A 10 kg delivery drone needs a beam under the right edge of its 4 mm frame plate to join both right-hand legs, whose feet at (187, -242) and (187, 269) each take 200 N upward on landing. Coordinates are mm outboard of the centre plane, aft of the rotor centre, and below the plate. M5 plate screws: (47, -109), (47, -82.5), (44, 77), (44, 105). M4 arm-root screws pass through at (44.9, ±55.5) and (55.5, ±44.9). The leg seats fall 40° outboard and 2° aft in front, 42° and 12° behind. At x 45 they take M5 screws at y -98, -74 (8 and 9 below) and 87, 106 (37 and 41 below), and 4 mm dowels at y -90.5, -66.5, 79, 98. Free room: x 36 to 66, y -116 to 114, less a tray tab out to x 48 at y -12 to 8. The drone's shell closes in below the plate: its inner face is at x 61 at y -106 (18 below), x 59 at y 80 (47 below) and x 54 at y 113 (49 below). Salt air; 20 a year.

The two legs push the ends of this beam up, so their pitching moments should meet inside it. If the arm-root screws hold the aircraft's weight, it sees up to 200 N x (269 - 50) mm = 44 N m between them.

I mill it from a 6061-T6 block, because the two seats slope differently and the rear one lies some 30 mm lower, on a post. Between the seats only an angle remains: a 4 mm flange against the plate and a 4.5 mm web, 22 mm high overall. Where the flange is notched for the tray's tab, the section modulus is about 470 mm³, so the stress stays under 95 MPa, well below yield.

The flange also lets the arm-root screws clamp straight through it. The seats stay solid, with threads for the screws and 3.97 mm holes that hold the dowels by a press fit. A pocket 19 mm deep takes weight out above the rear post. Each seat's outer edge is cut back square to the seat.

CAD program (build123d, mm):

```python
"""Right longeron. The origin is the rotor centre in the plane of the arms, y runs aft and z up, so the plate's underside is at z = -33.5. The part is drawn as the left one, at +x, and mirrored to -x at the end."""

import math
from build123d import *

ARM_ANGLES = (225, 135, 45, 315)  # front right, rear right, rear left, front left; the first and third rotor turn anticlockwise
CLEAR = {3: 3.4, 4: 4.5, 5: 5.5}
LOWER_T = 4
PLATE_GAP = 59
DECK = PLATE_GAP / 2  # inner faces of the plates
UNDER = -DECK - LOWER_T
ROOT_U = 66
ROOT_T = 10
ROOT_PITCH = 15
TRAY_TABS = (-2, 133)
LEG_T = 4
LEG_X = 187
LEG_R = 40  # inside the legs' knee, which is rolled across the grain; their 7075-T6 cracks in a sharp one
FRONT_LEG = dict(slope=40, rake=2, knee=(-234, -159, 42), edges=((66, -106), (70, -50)), blend=40, foot=(-257, -228),
                 root=(-106, -61), heel=((57, -106), (62, -70)), screws=(-98, -74), dowels=(-90.5, -66.5), hole_l=15)
REAR_LEG = dict(slope=42, rake=12, knee=(260, -241, 46), edges=((61, 73), (50, 134)), blend=0, foot=(258, 280),
                root=(73, 120), heel=((57, 80), (51.5, 113)), screws=(87, 106), dowels=(79, 98), hole_l=11)
LEG_SEAT_X = 45
DOWEL_HOLE = 3.97
SPAR_X, SPAR_Y, SPAR_H, SPAR_FLANGE, SPAR_WEB = (39, 64), (-114, 113), 22, 4, 4.5
SPAR_BAY, SPAR_NOTCH, SPAR_CORNER = (-62, 66), (49, 36), 8.5  # between the seats it is an angle, notched for the tray's tab
SPAR_POST = ((SPAR_X[0], 57), (72, SPAR_Y[1]), (-83, UNDER))  # x, y and z of the post that reaches down to the rear leg
SPAR_POCKET = dict(at=(54.5, 90), size=(11, 38), depth=19)
SPAR_HOLES = ((47, -109), (47, -82.5), (44, 77), (44, 105))
SPAR_HOLE_LS = (14, 14, 11, 11)


def sin(degrees):
    return math.sin(math.radians(degrees))


def cos(degrees):
    return math.cos(math.radians(degrees))


def tan(degrees):
    return math.tan(math.radians(degrees))


def zone(x=(-300, 300), y=(-400, 400), z=(-300, 300)):
    return Solid.make_box(x[1] - x[0], y[1] - y[0], z[1] - z[0], Plane((x[0], y[0], z[0])))


def peg(diameter, start, direction, length):
    return Solid.make_cylinder(diameter / 2, length, Plane(start, z_dir=direction))


def along_arm(angle, station):
    """Z runs outward along the arm, X points down."""
    return Plane((station * cos(angle), station * sin(angle), 0), x_dir=(0, 0, -1), z_dir=(cos(angle), sin(angle), 0))


def knee_plane(leg):
    """At the corner of the left leg's knee: x points outward, y along the bend."""
    y, z, _ = leg["knee"]
    return Plane((LEG_X, y, z), x_dir=(1, 0, 0), z_dir=(0, sin(leg["rake"]), cos(leg["rake"])))


def knee_length(leg):
    """From the knee's corner to each end of its bend, at mid thickness."""
    return (LEG_R + LEG_T / 2) * tan((90 - leg["slope"]) / 2)


def leg_plane(leg):
    """The middle of the sloping blade: x runs up it from the bend, y aft, z down and inward."""
    knee = knee_plane(leg)
    up = knee.z_dir * sin(leg["slope"]) - knee.x_dir * cos(leg["slope"])
    return Plane(knee.origin + up * knee_length(leg), x_dir=up, z_dir=up.cross(knee.y_dir))


def on_blade(leg, x, y, lift=0):
    """The point over (x, y) on the blade's middle, or lifted off it."""
    plane = leg_plane(leg).offset(-lift)
    return Vector(x, y, plane.origin.Z - (Vector(x, y, plane.origin.Z) - plane.origin).dot(plane.z_dir) / plane.z_dir.Z)


def seat_plane(leg):
    """The longeron's face that the left leg lies on; z points out of it."""
    return leg_plane(leg).offset(-LEG_T / 2)


def on_seat(leg, kind, side=1):
    """Where a leg's screws or dowels enter the seat; z points out of it."""
    down = seat_plane(leg).z_dir
    mouths = [on_blade(leg, LEG_SEAT_X, y, LEG_T / 2) for y in leg[kind]]
    return [Plane((side * mouth.X, mouth.Y, mouth.Z), z_dir=(side * down.X, down.Y, down.Z)) for mouth in mouths]


def heel_plane(leg):
    """The facet at a seat's outer edge, square to it, that keeps the longeron clear of the shell; z points outward."""
    start, end = (on_blade(leg, x, y, LEG_T / 2) for x, y in leg["heel"])
    return Plane(start, x_dir=end - start, z_dir=seat_plane(leg).z_dir.cross(end - start))


def spar_cuts():
    """The bay under the flange and the notch in it, seen from above; both are open inward."""
    cuts = []
    for edge, middle, length in ((SPAR_X[1] - SPAR_WEB, sum(SPAR_BAY) / 2, SPAR_BAY[1] - SPAR_BAY[0]), (SPAR_NOTCH[0], TRAY_TABS[0], SPAR_NOTCH[1])):
        with BuildSketch() as cut:
            with Locations((edge, middle)):
                RectangleRounded(edge - SPAR_X[0] + SPAR_CORNER, length, SPAR_CORNER, align=(Align.MAX, Align.CENTER))
        cuts.append(cut.sketch)
    return cuts


def spar_pocket():
    with BuildSketch() as pocket:
        with Locations(SPAR_POCKET["at"]):
            SlotOverall(*SPAR_POCKET["size"][::-1], rotation=90)
    return pocket.sketch


ROOT_SCREWS = [tuple(along_arm(angle, ROOT_U + ROOT_T / 2).from_local_coords((0, way * ROOT_PITCH / 2, 0)))[:2] for angle in ARM_ANGLES for way in (-1, 1)]
side = -1

(bay, notch), bar = spar_cuts(), (UNDER - SPAR_H, UNDER)
with BuildPart() as part:
    add(zone(SPAR_X, (0, SPAR_Y[1]), bar))
    for block, leg in (((SPAR_X, (SPAR_Y[0], 0), bar), FRONT_LEG), (SPAR_POST, REAR_LEG)):
        with BuildPart():
            add(zone(*block))
            split(bisect_by=seat_plane(leg), keep=Keep.BOTTOM)
            split(bisect_by=heel_plane(leg), keep=Keep.BOTTOM)
    extrude(Plane.XY.offset(UNDER - SPAR_FLANGE) * bay, amount=-SPAR_H, mode=Mode.SUBTRACT)
    extrude(Plane.XY.offset(UNDER) * notch, amount=-SPAR_H, mode=Mode.SUBTRACT)
    extrude(Plane.XY.offset(UNDER) * spar_pocket(), amount=-SPAR_POCKET["depth"], mode=Mode.SUBTRACT)
    add([peg(CLEAR[4], (x, y, UNDER), (0, 0, -1), SPAR_FLANGE) for x, y in ROOT_SCREWS if x > 0], mode=Mode.SUBTRACT)
    add([peg(5, (x, y, UNDER), (0, 0, -1), depth) for (x, y), depth in zip(SPAR_HOLES, SPAR_HOLE_LS)], mode=Mode.SUBTRACT)
    for leg in (FRONT_LEG, REAR_LEG):
        for kind, diameter in (("screws", 5), ("dowels", DOWEL_HOLE)):
            add([peg(diameter, mouth.origin, -mouth.z_dir, leg["hole_l"]) for mouth in on_seat(leg, kind)], mode=Mode.SUBTRACT)
    if side < 0:
        mirror(about=Plane.YZ, mode=Mode.REPLACE)

result = part.part
```
